Top of a phone turner's base, carrying the turning neck and, down the front, a push button. Heights are from the table; distances are from the vertical pan axis.
- Bearing 19 x 5 on the axis, top face at 69.3, held up from below at 64.3; up to 170 N sideways.
- The neck's 12.6 mm shoulder passes through; its 21.4 collar turns at 71.6.
- The shell offers a seat at 66 (oval: 28.25 front, 26.9 side, 26.4 rear) and a front slot, round-ended at 38, 16 wide at 46 and 16.6 at 62.2, from where it flares into the seat with 5 mm radii. The seat's floor, 2 thick, has a 22.5 hole on the axis and a 5.3 hole round each screw. A shell finger, 4.6 wide, stands behind the slot's tip up to 39.1.
- Three 2.2 x 8 thread-forming screws rise from 61 at radius 15.2, 120° apart with one at the front, and hold the gear case.
- Button: oval 12.2 x 15.2, centre at 48.1, sliding level; its guide must end 29.6 from the axis. A 6 mm wide switch stands behind it; it comes up from below and reaches 31.2 from the axis.
- Two lamps show at 58.7, 7.4 apart, through a clear light guide. Its two 1.22 mm pins press in from behind, and it seats 29.5 from the axis.
- 200,000 a year.

One ABS moulding makes both the top and the tongue, so bearing, button and lamps are placed by a single piece. The parting line steps down round the tongue, and one slide forms the button's hole and the two 1.2 mm pinholes.

The bearing sits in a boss 22.2 across. The deepest 2.2 mm of the bore grips the ring by 0.06; the rest opens toward the mouth by 1.2° a side, and the grip fades out over another 1.4 mm, so the ring starts easily and the core releases. The hole above is 15.5, which clears the shoulder and stays hidden under the collar.

Three 5 mm bosses take the screws. Their holes end 1.6 mm below the top face, so nothing shows.

Behind the tongue a sleeve guides the button with 0.15 mm a side. It is notched below for the switch, which passes it during assembly, and for the shell's finger, which steadies the tip. Thirty-six ticks round the neck mark every 10°.

CAD program (CadQuery, mm):

```python
"""Deck."""

import math
import cadquery as cq

DRAFT = 0.6  # degrees, on deep walls along a pull
PILOT_D = 1.8
BOSS_D = 5
SHELL_WALL = 1.9
SEAT_Z, SEAT = 66, (28.25, 26.9, 26.4)  # floor and outline of the deck's seat
TOP_WALL_Z = SEAT_Z - 2
TONGUE_R, TONGUE_FOOT, TONGUE_FLARE, TONGUE_BACK = 8, 38, 5, 22.5
TONGUE_LUG_Z = 39.1
GAP = 0.15  # between mouldings that lie side by side
GATE_ROOM = 0.6
DECK = [(37, 41.3, 35, 35, 0), (43, 39.4, 33, 33, 0), (49, 37.1, 31.1, 31, 0), (55, 34.4, 29.3, 29, 0), (60, 31.8, 28, 27.5, 0),
        (64, 29.4, 27.1, 26.6, 0), (66, 28.1, 26.75, 26.25, 0), (68, 26.9, 26.35, 26.05, 0), (69.7, 25.9, 25.6, 25.85, 0), (71.3, 24.9, 24.3, 25.5, 0)]
DECK_Z = DECK[-1][0]
DECK_UNDER = DECK_Z - 2
DECK_HOLE, TICKS, TICK_R = 15.5, 36, 19
BUTTON_Z = 48.1
BUTTON_W = 12.2
BUTTON_H = 15.2
BUTTON_SEAT = 29.6
SWITCH_WAY = (7, 31.8)
PINHOLE_X, PINHOLE_Z, PINHOLE_D = 3.7, 58.7, 1.2
GUIDE_SEAT = BUTTON_SEAT - 0.1
BEARING_D = 19
BEARING_BOSS_D, BEARING_BOSS_Z, BEARING_GRIP = 22.2, 61.5, 2.2
TURRET_R, TURRET_ANGLES = 15.2, (30, 150, 270)
TURRET_SOCKET_Z = TOP_WALL_Z - 1.2


def polar(r, angle):
    return r * math.cos(math.radians(angle)), r * math.sin(math.radians(angle))


def slope(angle):
    return math.tan(math.radians(angle))


def peg(at, d, z0, z1, draft=DRAFT):
    """A round boss or hole, d across at z0, that narrows toward z1 by its draft."""
    h = abs(z1 - z0)
    way = cq.Vector(0, 0, math.copysign(1, z1 - z0))
    cone = cq.Solid.makeCone(d / 2, d / 2 - h * slope(draft), h, cq.Vector(*at, z0), way)
    return cq.Workplane(obj=cone)


def pad(xs, ys, z0, z1, draft=DRAFT):
    """A rib, block or pocket that spans xs and ys at z0 and narrows toward z1 by its draft."""
    w, h = abs(xs[1] - xs[0]), abs(ys[1] - ys[0])
    less = abs(z1 - z0) * slope(draft)
    return (
        cq.Workplane("XY", origin=(sum(xs) / 2, sum(ys) / 2, z0))
        .rect(w, h)
        .workplane(offset=z1 - z0)
        .rect(w - 2 * less, h - 2 * less)
        .loft(ruled=True)
    )


def lead_in(at, d, z, way, size=0.3):
    """The chamfer at the mouth of a hole that runs from z the given way."""
    return peg(at, d + 2 * size, z, z + way * (size + 0.1), 45)


def around(size):
    return -size / 2, size / 2


def egg(z, front, side, rear, widest=0, less=0):
    """A level section of the base: two half ellipses that meet where it is widest."""
    points = []
    for step in range(24):
        x, y = polar(1, 15 * step)
        reach = rear - widest if x > 0 else front + widest
        points.append(cq.Vector(-(side - less) * y, widest + (reach - less) * x, z))
    return cq.Wire.assembleEdges([cq.Edge.makeSpline(points, periodic=True, parameters=list(range(25)))])


def deck_body(less=0):
    return cq.Workplane(obj=cq.Solid.makeLoft([egg(*row, less) for row in DECK]))


def tongue(less=0):
    """The outline of the deck's tongue, drawn out through the front of the base."""
    r, low, flare = TONGUE_R - less, TONGUE_FOOT + TONGUE_R, TONGUE_FLARE + less
    neck_x, neck_z = r + 0.3, SEAT_Z + 1.2 - TONGUE_FLARE
    return (
        cq.Workplane("XZ")
        .workplane(offset=TONGUE_BACK + less)
        .moveTo(-r, low)
        .threePointArc((0, low - r), (r, low))
        .lineTo(neck_x, neck_z)
        .radiusArc((neck_x + flare, neck_z + flare), flare)
        .lineTo(neck_x + flare + 0.3, 80)
        .lineTo(-neck_x - flare - 0.3, 80)
        .lineTo(-neck_x - flare, neck_z + flare)
        .radiusArc((-neck_x, neck_z), flare)
        .close()
        .extrude(30)
    )


def button_hole():
    """The bore of the tongue's sleeve."""
    return (
        cq.Workplane("XZ")
        .workplane(offset=BUTTON_SEAT - 1)
        .center(0, BUTTON_Z)
        .slot2D(BUTTON_H + 2 * GAP, BUTTON_W + 2 * GAP, 90)
        .extrude(45 - (BUTTON_SEAT - 1), taper=-DRAFT)
    )


room = (
    deck_body(SHELL_WALL)
    .intersect(cq.Workplane("XY").box(100, 100, DECK_UNDER, centered=(True, True, False)))
    # Left standing: the button's sleeve, and above it the light guide's seat
    .cut(pad(around(2 * TONGUE_R + 2), (-45, 0.02 - GUIDE_SEAT), PINHOLE_Z + 2.5, TONGUE_FOOT - 2))
)

outline = (
    cq.Workplane("XY", origin=(0, 0, SEAT_Z))
    .rect(80, 80)
    .extrude(80 - SEAT_Z)
    .union(tongue(GAP))
)

pinholes = (
    cq.Workplane("XZ")
    .workplane(offset=GUIDE_SEAT - 1)
    .pushPoints([(-PINHOLE_X, PINHOLE_Z), (PINHOLE_X, PINHOLE_Z)])
    .circle(PINHOLE_D / 2)
    .extrude(40 - (GUIDE_SEAT - 1))
)

deck = (
    deck_body()
    .intersect(outline)
    .cut(room)
    .cut(button_hole())
    .cut(pad(around(30), (SEAT[2] - GATE_ROOM, 40), SEAT_Z, DECK_Z, -DRAFT))  # a flat for the gate, down in the shell's seat
    # The sleeve clears the switch on its way up, and the shell's lug
    .cut(pad(around(SWITCH_WAY[0] + 0.2), (-SWITCH_WAY[1], 1 - BUTTON_SEAT), TONGUE_FOOT, BUTTON_Z - 3))
    .cut(pad(around(5.2), (-39.05, -36.8), TONGUE_FOOT, TONGUE_LUG_Z + GAP))
    .cut(pinholes)
)

# Bearing seat and screw bosses
bearing_grip = (
    cq.Workplane("XY")
    .workplane(offset=DECK_UNDER)
    .circle((BEARING_D - 0.06) / 2)
    .extrude(-BEARING_GRIP)
)
deck = (
    deck.union(peg((0, 0), BEARING_BOSS_D + 0.15, DECK_UNDER, BEARING_BOSS_Z, 1))
    .cut(bearing_grip)
    .cut(peg((0, 0), BEARING_D - 0.06, DECK_UNDER - BEARING_GRIP, BEARING_BOSS_Z, -1.2))
    .cut(lead_in((0, 0), BEARING_D + 0.15, BEARING_BOSS_Z, 1))
    .cut(peg((0, 0), DECK_HOLE, DECK_UNDER, DECK_Z, -3))
)
for angle in TURRET_ANGLES:
    at = polar(TURRET_R, angle)
    deck = (
        deck.union(peg(at, BOSS_D, DECK_UNDER, TURRET_SOCKET_Z))
        .cut(peg(at, PILOT_D, TURRET_SOCKET_Z, DECK_UNDER + 0.4))
        .cut(lead_in(at, PILOT_D, TURRET_SOCKET_Z, 1))
    )

ticks = (
    cq.Workplane("XY")
    .workplane(offset=DECK_Z)
    .polarArray(TICK_R, 0, 360, TICKS)
    .rect(4, 0.6)
    .extrude(-0.25)
)

result = deck.cut(ticks)
```
